Design the right-hand inner wall of a switchgear column, 500 a year, indoors.

Datum: y from mid-depth (rear positive), z from the floor, x outward from the posts' inner face. The posts cover |y| 425 to 475, with 3.7 pilots at |y| = 439. Rails fill z below 50 and above 1900. The next column stands at x = 20.

Shelves are screwed through the wall into the front post with 4.8 screws at z = 87.5, 387.5, 687.5, 837.5, 987.5, 1137.5, 1287.5, 1487.5, 1687.5 and 1887.5. A back wall screws on at y = -30, z = 175, 725, 1275, 1825. Cable rails screw on at y = 285, z = 125 ± 12.5, and at y = 235, z = 615 and 1280 ± 12.5.

An earth bar 40 high passes through at y = 221 to 227, z = 125; its joint needs 100 before it for a socket and 44 behind. Control cables reach the wall at z = 1265 and run down it at y = 30, tied at z = 1205, 1115, 965, 815, 515 and 215. Drawers push the back wall rearward with 325 N.

This is a large, lightly loaded panel. Even if one screw took the whole 325 N push, it would press on its hole with 325 / (4.8 x 1.5) = 45 MPa, so 1.5 mm galvanised sheet is enough.

The web is 894 deep and laps the posts. Its top and bottom edges fold outward by 20, which stiffens them without passing the frame's side. Those flanges are only 834 long, so they sit between the posts with 8 to spare at each end. In height the rails leave 1850, and a wall that filled this would jam with a fold 0.5 out. So it is 1848 high, from z = 51 to 1899, with 1 to spare at the top and 1 at the bottom.

Holes of 5.5 at ten heights let the shelf screws pass into the front post; the same row along the rear edge takes the wall's own screws. The back wall and cable rails get 3.7 pilots, and the 4.8 screws form their own thread.

The earth bar's window is 150 x 80, from y = 121 to 271. That gives the socket its 100 in front and the spanner its 44 behind. Six pairs of 6 x 3 slots at y = 30 hold the cable ties. Everything is cut flat in one go, then two folds finish it.

CAD program (CadQuery, mm):

```python
"""Side wall. The right one. The main earth bar passes its window, in which the fishplate's outer bolt is put in and tightened.
The model's y counts from mid-depth; the constants' y counts from the frame's front face."""

import cadquery as cq

DEPTH = 950
FRAME_T, SHEET = 2, 1.5
MODULE = 25  # pitch of the frame's holes
POST_W, POST_D = 20, 50
POST_ROWS = (14, 36)  # rows of holes, from the frame's face
LAP_Y = 28  # rails and walls lap the posts from here
RAIL_H = 50
RAIL_GAP = 1  # between the wall's flanges and the rails, so that a fold slightly out doesn't jam it
FRAME_PILOT, FRAME_CLEAR = 3.7, 5.5  # for forming screws 4.8
STACK_Z = (100, 1900)  # lowest and highest shelf
BACK_SCREW_Y = 445
BACK_SCREWS = (175, 725, 1275, 1825)
BAR_T = 6
MAIN_T = 10
MAIN_Y = (315, 425, 535, 645)
INSULATOR_H = 40
NEUTRAL_Y = MAIN_Y[3] + MAIN_T / 2
CABLE_Y = NEUTRAL_Y + BAR_T + INSULATOR_H
EARTH_Z = 125
EARTH_SPACER = 70
EARTH_WINDOW, EARTH_WINDOW_Y = (150, 80), CABLE_Y - 25  # in the side walls: 100 before the bar for the outer bolt and its socket, 44 behind for nut and spanner
CABLE_RAILS = ((CABLE_Y + BAR_T + EARTH_SPACER + FRAME_T, EARTH_Z), (CABLE_Y, 615), (CABLE_Y, 1280))  # y of the web's face, z; the lowest cleats the cables over their glands
SHELF_SCREW_Z = -12.5
FULL_BAYS = [100, 400, *[700 + 150 * k for k in range(4)]]  # z of the bays with one wide drawer
HALF_BAYS = [1300, 1500, 1700]  # z of the bays with two half drawers
LEVELS = [*FULL_BAYS, *HALF_BAYS, STACK_Z[1]]
LIGHT_TIE = (6, 3, 8)
RISER_Y, CROSSING_Z = 505, 1265  # behind the back wall the control cables lie in one plane, and cross to this wall at this height
WALL_TIES = [min(z + 115, CROSSING_Z - 60) for z in FULL_BAYS]


def spaced(number, pitch, middle=0):
    return [middle + (k - (number - 1) / 2) * pitch for k in range(number)]


def grid(us, vs):
    return [(u, v) for u in us for v in vs]


def cable_rail_screws():
    """y, z in the side walls. The lowest rail turns its flanges to the front, and its flat web to the cables."""
    return [(y + POST_ROWS[0] * (-1 if z == EARTH_Z else 1), z + dz) for y, z in CABLE_RAILS for dz in spaced(2, MODULE)]


reach, low, high = DEPTH / 2 - POST_D - 8, RAIL_H + RAIL_GAP, STACK_Z[1] - RAIL_GAP
pilots = grid([BACK_SCREW_Y], BACK_SCREWS) + cable_rail_screws()
shelf_screws = grid(spaced(2, DEPTH - 2 * POST_ROWS[1]), [z + SHELF_SCREW_Z for z in LEVELS])
tie_length, tie_width, tie_pitch = LIGHT_TIE
tie_slots = grid(spaced(2, tie_pitch, RISER_Y - DEPTH / 2), WALL_TIES)

# Channel with its flanges towards +x
hollow = (
    cq.Workplane("XY", origin=(0, 0, low + SHEET))
    .box(POST_W, 2 * reach, high - low - 2 * SHEET, centered=(False, True, False))
    .edges("<X and |Y")
    .fillet(SHEET)
)
channel = (
    cq.Workplane("XY", origin=(-SHEET, 0, low))
    .box(SHEET + POST_W, 2 * reach, high - low, centered=(False, True, False))
    .edges("<X and |Y")
    .fillet(2 * SHEET)
    .cut(hollow)
)

# The web laps the posts
web = cq.Workplane("XY", origin=(-SHEET, 0, low + 2 * SHEET)).box(
    SHEET, DEPTH - 2 * LAP_Y, high - low - 4 * SHEET, centered=(False, True, False)
)

window = (
    cq.Workplane("YZ", origin=(-SHEET, EARTH_WINDOW_Y - DEPTH / 2, EARTH_Z))
    .rect(*EARTH_WINDOW)
    .extrude(SHEET)
    .edges("|X")
    .fillet(4)
)

wall = (
    channel.union(web)
    .copyWorkplane(cq.Workplane("YZ"))
    .pushPoints(shelf_screws)
    .hole(FRAME_CLEAR)
    .pushPoints([(y - DEPTH / 2, z) for y, z in pilots])
    .hole(FRAME_PILOT)
    .pushPoints(tie_slots)
    .rect(tie_width, tie_length)
    .cutBlind(-SHEET)
    .cut(window)
)

result = wall
```
